We need the fixed inner spar of a drone's arm, 400 a year. All positions are radii from the aircraft's centre, in mm.

At the inner end it is glued into a block bored 40.1, from the mouth at 160 to a shoulder at 82. A vertical 5 mm pin crosses it at 90.5. At the outer end a hinge sleeve, also bored 40.1, covers it from 344 to a seat at 385, with a horizontal 6 mm post through it at 362.

Four 4 mm power wires and two 3 mm signal cables run inside. On two arms an antenna lead, 2 mm thick, enters from above at 229; one part must serve all four arms. On the other two a closed fairing, glued round the tube, covers that spot.

The rotors lift with up to 265 N at radius 715. It works outdoors in rain and spray, and mass counts.

Bending decides this part. At the block's mouth the moment is 265 N x 0.555 m = 147 N m. A 40 mm tube with a 1.2 mm wall has a section modulus of 1,378 mm³, so it sees 107 MPa.

The antenna hole, 8.5 mm through the top wall only, is slightly worse: 129 N m over the remaining 1,090 mm³ gives 118 MPa. Drawn 7075-T6 yields at over 400 MPa, which leaves room for the stress peak at the hole's edge.

The post's hole runs horizontally, through the neutral axis. The pin's hole, 5.1 mm, lies 8.5 mm from the inner end, where little bending is left.

The tube is sawn to 303 mm, from shoulder to seat, and drilled in a jig so that both cross holes keep their right angle. The whole tube is etched and primed, then painted, with the seats masked from the paint to keep their fit. They need the primer: bare 7075 corrodes in the wet, and the glue in the block would let go. A coat 0.01 mm thick takes 0.02 of the 0.1 mm play. All four get the antenna hole, so there is one part to stock.

The part in build123d (millimetres):

```python
"""Stub tube. x runs outboard from its inner end, which lies at radius 82 from the aircraft's centre; z is up."""

from functools import cache
from build123d import *

HINGE_R = 397
TUBE_D = 40
STUB_TUBE_WALL = 1.2
BLOCK_FROM = 80
STUB_FROM = BLOCK_FROM + 2
STUB_PIN_R = 90.5
DOWEL_D = 5
DOWEL_CLEAR = DOWEL_D + 0.1
POST_R = 229
FIXED_SEAT = -12
FIXED_POST_X = -35
CROSS_POST_D = 6
END = Plane.YZ
DOWN = (0, 0, -1)


def hole(at, along, d, depth):
    """A plain hole from a point, cut in the part being built."""
    add(Solid.make_cylinder(d / 2, depth, Plane(at, z_dir=along)), mode=Mode.SUBTRACT)


def tube(d, wall, length, holes=()):
    """A cut length along x, with holes (x, way in, diameter, depth)."""
    with BuildPart() as part:
        with BuildSketch(END):
            Circle(d / 2)
            Circle(d / 2 - wall, mode=Mode.SUBTRACT)
        extrude(amount=length)
        for x, way, size, depth in holes:
            hole(Vector(x, 0, 0) - Vector(way) * (d / 2), way, size, depth)
    return part.part


STUB_TUBE_L = HINGE_R + FIXED_SEAT - STUB_FROM
STUB_TUBE_HOLES = [(HINGE_R + FIXED_POST_X - STUB_FROM, (0, 1, 0), CROSS_POST_D, TUBE_D), (POST_R - STUB_FROM, DOWN, 8.5, 4),
                   (STUB_PIN_R - STUB_FROM, DOWN, DOWEL_CLEAR, TUBE_D)]


@cache
def make_stub_tube():
    return tube(TUBE_D, STUB_TUBE_WALL, STUB_TUBE_L, STUB_TUBE_HOLES)


result = make_stub_tube()
```
